- Sets how deep a bevel-gear sleeve meshes inside a robot's wrist, by moving its bearings along their axis.
- The bearings are a matched pair, 90 mm outside and 20 mm long together.
- They lie in a steel pocket 90.01 mm across and 21 mm deep, whose outermost 1.6 mm is wider, for an O-ring. One shim goes at each end, against the outer rings.
- The shoulder at the pocket's floor has an 84 mm bore. Nothing may reach inside it, where the inner rings turn.
- The sleeve must shift by up to 0.2 mm either way to suit each pair of gears.
- Thrust from the gears: up to 900 N.
- It is changed by hand, in grease.
- 600 a year, plus other thicknesses for stock.

The pocket leaves 1 mm beside the bearings, so two shims of 0.5 mm put the sleeve in the middle. A 0.3 with a 0.7 moves it by 0.2 mm either way and still fills the pocket, if the bearings are their full 20 mm long. Each may be 0.15 mm narrower or more, and the pair could then slide by 0.3 mm. So the shim at the floor sets the mesh, and the outer one is ground from thicker sheet to the depth measured over the bearings, plus 0.01 to 0.03 mm. That keeps them clamped whatever the setting.

The ring is 84.4 mm inside and 89.8 mm outside, which drops to the pocket's floor by hand with 0.1 mm all round. The outer shim lies in the wider part, where the O-ring round it keeps it central.

With a bore of 84 mm, flush with the shoulder, a ring pushed to one side would reach 0.1 mm inside it, where nothing may. At 84.4 mm it stays 0.1 mm clear. At 900 N the ring sees 900 / 740 = 1.2 MPa, so plain DC01 sheet serves.

The model below is 0.5 mm thick, for the middle setting. The outer shim has the same outline, in 1.5 mm sheet until it is ground: over a 0.3 and a pair 0.3 mm short, it must fill 21 - 0.3 - 19.7 = 1 mm.

Laser cutting suits this, since every thickness has the same outline and only the sheet changes.

The model, in FreeCAD:

```python
"""Idler shim."""

import FreeCAD as App
import Part
from FreeCAD import Vector

SHIM = 0.5  # behind each bevel; 0.3 to 0.8 are kept, and the mounting distance marked on the lapped pair tells which leaves 0.05 of backlash
IDLER_BEARING = (70, 90, 10)
IDLER_LAND = 84


def washer(bore, d, thickness):
    return Part.makeCylinder(d / 2, thickness).cut(Part.makeCylinder(bore / 2, thickness))


# Its bore clears the shoulder's even when the ring lies to one side. The outer shim has this outline in 1.5 mm sheet, and is ground to fit.
result = washer(IDLER_LAND + 0.4, IDLER_BEARING[1] - 0.2, SHIM)
Part.show(result)
```
